- A robot's lift runs on a rail, and this upright carries the rail.
- Datum: the middle of the foot; x runs across the width, toward the lift screw.
- Foot: stands in a socket, cut to suit, 4 mm deep, with two M8 screws from below at x = ±17 mm that enter 16 mm.
- Head: a plate lies on top, 354 mm above the foot, with two M6 screws at x = ±16 mm.
- Rail: 15 mm wide, 340 mm long, on one face, its middle 179 mm up; six M4 screws at 60 mm pitch. It must be straight and square to the foot.
- Room: 54 mm across x, 17 mm from front to back.
- Load: the carriage twists it by 75 N m in the plane of x and height, with its middle up to 280 mm above the foot. The tool is 50 mm from the column's middle and should rise less than 0.05 mm from this.
- 150 a year.

The rise of the tool decides the section. A bar 50 × 15 mm, set with its width in the plane of the load, has 15 × 50³ / 12 = 156,000 mm⁴. In steel, 75 N m over 280 mm then tilts the carriage by 0.00064 rad, and the tool rises 0.03 mm. Aluminium would triple that, and the same bar turned flat would give eleven times as much. Stress is only 12 MPa.

It is milled from C45 flat bar. The rail lies in a groove 1 mm deep and 15.3 mm wide. The rail is pushed against one flank as it is screwed down, so that flank sets its line and the 0.3 mm lets it enter easily. The foot is ground square to the groove, because an error there grows over 354 mm.

The 15 mm thickness also leaves 3.5 mm of steel on each side of the M8 threads in the foot, which are 18 mm deep.

CAD program (CadQuery, mm):

```python
"""Guide column, lying flat: x is the height above the foot, y runs across the width, away from the lift screw (the brief's -x),
and z through the thickness. The origin is the middle of the foot's back edge; the rail's groove is in the upper face."""

import math
import cadquery as cq

PITCH = {3: 0.5, 4: 0.7, 5: 0.8, 6: 1.0, 8: 1.25}
CORE = {3: 2.5, 4: 3.3, 5: 4.2, 6: 5.0, 8: 6.8}
RUN_OUT = 3  # pitches drilled past a blind thread
STROKE, RISE = 200, 10
ARM_Z, ARM_H = 425, 80
DECK_Z = ARM_Z + ARM_H
PLINTH_FACE = 22
TOWER_Z = DECK_Z + PLINTH_FACE
COLUMN_W = 50
COLUMN_T = 15
COLUMN_SEAT = 4
COLUMN_FOOT_SCREWS, COLUMN_HEAD_SCREWS = (-17, 17), (-16, 16)  # across its width
COLUMN_FOOT_THREAD, COLUMN_HEAD_THREAD = 18, 13
RAIL_W = 15
RAIL_PITCH = 60
RAIL_SCREWS = 6
RAIL_SEAT = 1
RAIL_ROOM = 0.3  # the rail is pushed against one flank of its groove as it is screwed down; the other stays clear
BRIDGE_T = 30
WEB_H = 100
BUFFER_H = 25
BRIDGE_Z = TOWER_Z + BUFFER_H + WEB_H - BRIDGE_T + STROKE - RISE
HEAD_Z = BRIDGE_Z + RISE + BRIDGE_T + BUFFER_H
COLUMN_Z = TOWER_Z - COLUMN_SEAT
COLUMN_L = HEAD_Z - COLUMN_Z


def tapped(m, mouth, depth, at):
    """A blind thread; a negative depth goes down from the mouth."""
    end = cq.Workplane("YZ", origin=(mouth, 0, 0)).pushPoints(at)
    thread = end.circle(m / 2).extrude(depth)
    core = end.circle(CORE[m] / 2).extrude(depth + math.copysign(RUN_OUT * PITCH[m], depth))
    return thread.union(core)


RAIL_HOLES = [(k * RAIL_PITCH - (RAIL_SCREWS - 1) * RAIL_PITCH / 2, 0) for k in range(RAIL_SCREWS)]  # from the rail's middle
RAIL_MIDDLE = (COLUMN_L + COLUMN_SEAT) / 2
RAIL_THREADS = [(RAIL_MIDDLE + x, y) for x, y in RAIL_HOLES]


def in_column_end(across):
    return [(y, COLUMN_T / 2) for y in across]


rail_groove = (
    cq.Workplane("XY", origin=(COLUMN_L / 2, RAIL_ROOM / 2, COLUMN_T - RAIL_SEAT))
    .rect(COLUMN_L, RAIL_W + RAIL_ROOM)
    .extrude(RAIL_SEAT)
)
rail_holes = cq.Workplane("XY").pushPoints(RAIL_THREADS).circle(4 / 2).extrude(COLUMN_T)

result = (
    cq.Workplane("XY")
    .box(COLUMN_L, COLUMN_W, COLUMN_T, centered=(False, True, False))
    .cut(rail_groove)
    .cut(rail_holes)
    .cut(tapped(8, 0, COLUMN_FOOT_THREAD, in_column_end(COLUMN_FOOT_SCREWS)))
    .cut(tapped(6, COLUMN_L, -COLUMN_HEAD_THREAD, in_column_end(COLUMN_HEAD_SCREWS)))
)
```
